- Supports one side of a serving robot's middle tray from an upright side plate. Two per robot, 600 a year.
- Datum: the plate's inner face, the tray's underside, and the midline between the tray's screws.
- Tray: two M4 screws, 41 mm in from the plate and 172 apart.
- Side plate: two M4 screws, 90 apart and 16 below the tray. At that height the plate reaches only 75 ahead of the midline and 82 behind.
- Load with 10 kg on the tray and a guest pressing 200 N on the middle of its front edge: about 218 N down at the front tray screw and 65 N up at the rear one.
- Food is handled next to it: spills, wiping and bare fingers.

The tray's screws lie further apart than the plate is wide, so a plain angle as long as the plate would miss them. I let the horizontal leg flare. It is 124 mm long at the bend, within the plate's edges, and widens to 192 mm under the tray, with its ends 10 mm beyond the screws' centres, which leaves 7.75 mm of metal outside each hole. It reaches 54 mm inward. The leg against the plate hangs 25 mm down.

Stainless 304, 2 mm thick, suits food and wet cloths. It is laser-cut with all four 4.5 mm holes, bent once, and tumbled so that no edge cuts a finger.

Strength is tight. The front load gives 218 × 41 = 8.9 N m. If only the front half of the leg carries it, less one screw hole, that is about 230 MPa, roughly the yield stress of this sheet. The tray ties both angles together and should relieve them, but a load test has to show it.

The part in CadQuery (millimetres):

```python
"""Tray angle. Under the middle tray: y = 0 lies against the side plate, z = 0 under the tray."""

import cadquery as cq

SIDES = (-1, 1)                                    # the angle's two ends, along x
CLEAR = {3: 3.4, 4: 4.5, 5: 5.5, 6: 6.6, 8: 9}     # ISO 273 clearance holes
SHEET_T = 2
TRAYS = ((-253, 956), (-283, 785), (-321, 632))           # middle x and underside of each, from the top tray down
TRAY_HOLES = (-50, 122)
TRAY_HOLE_Y = 207
RACK_Y = 250
ANGLE_PITCH = 90
ANGLE_SCREW_Z = 769

TRAY_PITCH = TRAY_HOLES[1] - TRAY_HOLES[0]

inner, screw = TRAY_HOLE_Y - RACK_Y + SHEET_T, ANGLE_SCREW_Z - TRAYS[1][1]

section = [
    (inner - 14, 0),
    (0, 0),
    (0, screw - 9),
    (-SHEET_T, screw - 9),
    (-SHEET_T, -SHEET_T),
    (inner - 14, -SHEET_T),
]
angle = (
    cq.Workplane("YZ")
    .polyline(section)
    .close()
    .extrude(TRAY_PITCH, both=True)
    .edges("|X and >Y and >Z")
    .fillet(2 * SHEET_T)
    .edges("|X")
    .edges(cq.selectors.NearestToPointSelector((0, -SHEET_T, -SHEET_T)))
    .fillet(SHEET_T)
)

half = [(62, 1), (62, -10), (TRAY_PITCH / 2 + 10, inner + 10), (TRAY_PITCH / 2 + 10, inner - 13)]
outline = (
    cq.Workplane("XY")
    .polyline([(-x, y) for x, y in half] + half[::-1])
    .close()
    .extrude(-40)
    .edges("|Z and (<X or >X)")
    .fillet(4)
)

tray_holes = (
    cq.Workplane("XY")
    .pushPoints([(s * TRAY_PITCH / 2, inner) for s in SIDES])
    .circle(CLEAR[4] / 2)
    .extrude(-SHEET_T)
)
screw_holes = (
    cq.Workplane("XZ")
    .pushPoints([(s * ANGLE_PITCH / 2, screw) for s in SIDES])
    .circle(CLEAR[4] / 2)
    .extrude(SHEET_T)
)

result = angle.intersect(outline).cut(tray_holes).cut(screw_holes)
```
